A shallow sheet-metal cover stands out from a cabinet's front, and a bracket at each end holds it there. Please design that bracket, if possible as one piece for both ends.

Take the cover's vertical centreline, the mid-height of its screws and the outer face of the cabinet's front skin as zero. Behind the skin, a steel rail has M5 threads 210 out from the centreline, at 29 and 54 above mid-height. The cover is held by M6 screws 258 out, at 22 above and below. They pass through two sheets of 1.5, whose back lies 72 in front of the skin.

The cover's end wall begins 283 out; inside, there is room from 110 below mid-height to 84 above. The middle, up to 65 out, must stay open for access to a motor. An operator may lean on the cover, which gives 150 N per bracket in any direction. Eight brackets a year.

The fixing points on cabinet and cover are 48 mm apart sideways and 72 in depth, so a Z-shaped strip joins them directly. It is laser-cut from S235, 6 thick, bent twice, then tapped and painted.

The front leaf carries two M6 threads. Six millimetres of steel gives one diameter of thread, so no nuts are needed behind a closed cover. The worst push of 150 N is oblique: seen from above, it is square to the line from the foot's screws to the cover's. Its lever is √(48² + 72²) = 87 mm, which gives 13 N m. Only the upper two screws hold the foot, so only its upper half is counted: 66 high less two holes of 5.5, and 6 thick. That makes about 40 N/mm², far below the 235 at which S235 yields.

The foot has four 5.5 holes, at 29 and 54 both above and below the middle. Only the upper two are used. Turned over, the same bracket fits the other end, and its other pair of holes comes to the top. The inner bend radius is 6, equal to the thickness, and all holes lie on the flats clear of the bends.

CAD program (CadQuery, mm):

```python
"""Cover bracket."""

import cadquery as cq


def corners(dx, dy, x=0, y=0):
    return [(x + i * dx / 2, y + j * dy / 2) for i in (-1, 1) for j in (-1, 1)]


CLEAR = {2: 2.4, 3: 3.4, 4: 4.5, 5: 5.5, 6: 6.6, 8: 9, 10: 11, 12: 13.5}  # ISO 273 clearance holes
SKIN = 1.5
COVER_OUT = 75
COVER_SCREW_Z = 826
COVER_SCREWS = corners(516, 44, 0, COVER_SCREW_Z)
COVER_STEP, COVER_FOOT_X, COVER_FOOT_Z, COVER_BRACKET_T = 235, 210, (29, 54), 6


def holes(points, d, depth):
    """Round holes along Y, from the XZ plane to the front; the points are (x, z)."""
    return cq.Workplane("XZ").pushPoints(points).circle(d / 2).extrude(depth)


def bends(*points):
    """Selects the edges along Z whose middles lie at the points."""
    first, second = [cq.selectors.NearestToPointSelector((x, y, 0)) for x, y in points]
    return first + second


t, out, x = COVER_BRACKET_T, COVER_OUT - 2 * SKIN, COVER_SCREWS[-1][0]

# The section of a bent sheet; the inner radius is t.
bracket = (
    cq.Workplane("XY")
    .polyline([
        (x + 17, t - out),
        (COVER_STEP, t - out),
        (COVER_STEP, 0),
        (COVER_FOOT_X - 14, 0),
        (COVER_FOOT_X - 14, -t),
        (COVER_STEP - t, -t),
        (COVER_STEP - t, -out),
        (x + 17, -out),
    ])
    .close()
    .extrude(66, both=True)
    .edges(bends((COVER_STEP, t - out), (COVER_STEP - t, -t)))
    .fillet(t)
    .edges(bends((COVER_STEP, 0), (COVER_STEP - t, -out)))
    .fillet(2 * t)
)

bracket = bracket.cut(holes([(COVER_FOOT_X, side * z) for z in COVER_FOOT_Z for side in (-1, 1)], CLEAR[5], out))
bracket = bracket.cut(holes([(x, z - COVER_SCREW_Z) for _, z in COVER_SCREWS[2:]], 6, out))

result = bracket
```
